A two-part plug housing is screwed together, and bare hands must not be able to undo it. This part slides along the rear half and blocks the front half's flange. A screwdriver may release it.

Distances are from the pocket's front wall, forward positive.
- Pocket: 12.3 mm wide, 3.7 mm deep, open at the back; the part fills it flush from 0 to -13.5 when locked.
- Side tracks: 15.2 mm across, from 0 to -5.2. On one side a ridge fills the track from -1.95 to -3.55.
- Channel ahead: dovetailed, 2.3 mm deep below the flush surface, 6.3 mm wide at that surface, each flank 0.6 mm further out per mm of depth, up to +16.2.
- Flange notch: 7.4 mm wide, as deep as the channel, from +16.5 to +18.5; enter it by at least 1.5 mm.
- Release travel: 3.4 mm. The part must stay captive.
- Unscrewing at 5 N m gives 130 N sideways at the notch.
- Outdoors, -25 to +40 °C; 100,000 a year.

It has to slide, spring and be cheap, which suits moulded acetal. The head is smooth and flush, so fingers find nothing to push; a slot of 4 x 1.2 mm takes the blade that draws it back.

Two arms, 1.4 mm thick, end in square hooks that stand 0.8 mm proud. One keeps the part in its pocket. The other also drops behind the ridge and holds it locked until a blade bends it aside. Bending by 0.8 mm over 9.9 mm gives 1.5 x 1.4 x 0.8 / 9.9² = 1.7% strain. The arms lie 1.4 mm below the surface, out of a finger's reach.

The tongue is dovetailed in its channel, so it can't lift out, and square at the end, where it enters the notch by 1.7 mm. There it measures 6 x 2.15 mm: 130 N gives 10 MPa in shear. On its flank the pressure is about 43 MPa, so that edge needs a test.

The model, in OpenSCAD:

```openscad
// Locking slide. A smooth, flush head with a tongue and two square hooks: one keeps it in its pocket, the other keeps it locked

$fn = 96;

SEAM = 133;
EDGE = 0.3;
PLAY = 0.15;
SLACK = 0.3;  // room for the scatter of two mouldings
COLLAR_TOP = SEAM - SLACK;
POCKET_X = 39.5;
POCKET_END = 103;
POCKET_FLOOR = 35.8;
POCKET_TOP = 116.5;
CHANNEL_X = 37.2;
DOVETAIL = 0.6;
TONGUE_W = 6;
LOCK_BITE = 1.7;
SLIDE_W = 12;
BLADE_SLOT = [4, 1.2, 1.5];
// the hook lies sunk in a slit, out of a finger's reach
ARM_T = 1.4;
ARM_ROOT = 1.8;
ARM_GAP = 1.3;
ARM_SUNK = 1.4;
BARB = 0.8;
BARB_L = 1.8;
SLIDE_X = POCKET_FLOOR + PLAY;
SLIDE_L = POCKET_TOP - POCKET_END;
SLIDE_T = POCKET_X - SLIDE_X;

half = SLIDE_W / 2;
root = ARM_ROOT - SLIDE_L;
back = CHANNEL_X + PLAY;
eps = 0.01;

// A block that lies evenly about the part's centre plane, y = 0.
module bar(x0, x1, width, z0, z1) {
    translate([x0, -width / 2, z0])
        cube([x1 - x0, width, z1 - z0]);
}

// The section of the slide's tongue between two heights over the housing's axis
module dovetail(x0, x1) {
    y0 = TONGUE_W / 2 + (POCKET_X - x0) * DOVETAIL;
    y1 = TONGUE_W / 2 + (POCKET_X - x1) * DOVETAIL;
    polygon([
        [x1 - SLIDE_X, y1], [x0 - SLIDE_X, y0],
        [x0 - SLIDE_X, -y0], [x1 - SLIDE_X, -y1]
    ]);
}

module arms() {
    rotate([90, 0, 90])
        linear_extrude(SLIDE_T - ARM_SUNK)
            for (side = [0, 1])
                mirror([side, 0])
                    polygon([
                        [half - ARM_T, root - eps], [half, root - eps],
                        [half, -BARB_L], [half + BARB, -BARB_L],
                        [half + BARB, EDGE - BARB_L],
                        [half - PLAY, -EDGE], [half - ARM_T, -EDGE]
                    ]);
}

// Tongue, dovetailed in the channel and square in the flange's notch
module tongue() {
    top = SEAM + LOCK_BITE - POCKET_TOP;
    translate([0, 0, ARM_GAP])
        linear_extrude(COLLAR_TOP - SLACK - POCKET_TOP - ARM_GAP)
            dovetail(back, POCKET_X);
    hull() {
        bar(back - SLIDE_X, SLIDE_T, TONGUE_W, -eps, top - EDGE);
        bar(back - SLIDE_X, SLIDE_T, TONGUE_W - 2 * EDGE, -eps, top);
    }
}

difference() {
    union() {
        arms();
        bar(0, SLIDE_T, SLIDE_W, -SLIDE_L, root);
        bar(0, SLIDE_T, SLIDE_W - 2 * (ARM_T + ARM_GAP), root - eps, 0);
        tongue();
    }
    // Slot in which the blade draws it back
    bar(SLIDE_T - BLADE_SLOT[2], SLIDE_T + eps, BLADE_SLOT[0],
        -SLIDE_L / 4 - BLADE_SLOT[1] / 2, -SLIDE_L / 4 + BLADE_SLOT[1] / 2);
}
```
